Three small sensor units ride beside a robot's telescopic fork and need a common stand.

Datum: midway between two M4 threads, 50 mm apart in y, in the top of the fork's base plate; x points away from the fork.

- Units: each 54 mm long and 20 deep, with one M4 ear at each end, 68 mm apart. They are 36, 30 and 20 mm high and weigh 140 g together. The smallest looks up at the load and must be on top; the middle one looks along the fork.
- The plate's edge is at x = 13, and a fixed upright stands at x = -17.5.
- Moving covers sweep out to x = 44 between z = 47 and z = 102.
- The load's underside passes at z = 132.
- It should survive a careless 50 N push.
- Clean indoor air; 60 a year.

The units must stand outside the sweep of the covers, yet the only fixing is on the plate inside it. So I use an angle whose foot reaches in under the covers: 3.04 mm S235, laser-cut, bent once and zinc plated.

The upright's inner face is at x = 48, 4 mm clear of the covers. It is 80 mm wide, to take ears 68 mm apart, and 105 high, which stays 27 mm under the load. Six tapped M4 holes at heights of 28, 65 and 93 mm stack the three units on the outer face with 3 to 4 mm between them. The sheet gives each M4 four turns of thread, enough for such light units.

A 50 N push at the top makes 5.3 N m at the bend, or 43 MPa. The foot ends 6.5 mm short of the upright.

The model, in OpenSCAD:

```openscad
// Front mast. Carries the load sensor, which looks up at the load, the docking sensor, which looks along the fork, and their hub.
// The brief's datum lies at x = -56, y = 0, z = 443 here, and x points toward the fork.

$fn = 96;
eps = 0.01;

STRAP = 3.04;
CLEAR = 4.5;
BOTH = [-1, 1];
FORK_PLATE_TOP = 443;
MAST_X = -104;
MAST_TOP = 548;
MAST_TOE = -45;
MAST_SCREWS = [for (s = BOTH) [-56, s * 25]];
UNIT_WIDTH = 54;
EAR = 7;
MAST_UNITS = [471, 508, 536];  // heights of the units' middles, from the program's z = 0

half = 40;
back = MAST_X - STRAP;
MAST_EARS = [for (z = MAST_UNITS, s = BOTH) [back, s * (UNIT_WIDTH / 2 + EAR), z]];

function arc(center, r, from, to) =
    [for (i = [0 : $fn / 4])
        let (a = from + (to - from) * i / ($fn / 4))
        center + r * [cos(a), sin(a)]];

// The section of a bent sheet; the inside radius is one thickness.
module bent(thick) {
    center = [back + 2 * thick, FORK_PLATE_TOP + 2 * thick];
    polygon(concat(
        [[back, MAST_TOP]],
        arc(center, 2 * thick, 180, 270),
        [[MAST_TOE, FORK_PLATE_TOP], [MAST_TOE, FORK_PLATE_TOP + thick]],
        arc(center, thick, 270, 180),
        [[back + thick, MAST_TOP]]
    ));
}

// An angle that stands on the fork's plate, clear of the fork's moving parts; its toe points inward.
module mast() {
    difference() {
        rotate([90, 0, 0])
            linear_extrude(2 * half, center = true)
                bent(STRAP);
        for (p = MAST_SCREWS)
            translate([p.x, p.y, FORK_PLATE_TOP - eps])
                cylinder(d = CLEAR, h = STRAP + 2 * eps);
    }
}

difference() {
    mast();
    for (p = MAST_EARS)
        translate(p - [eps, 0, 0])
            rotate([0, 90, 0])
                cylinder(d = 4, h = STRAP + 2 * eps);
}
```
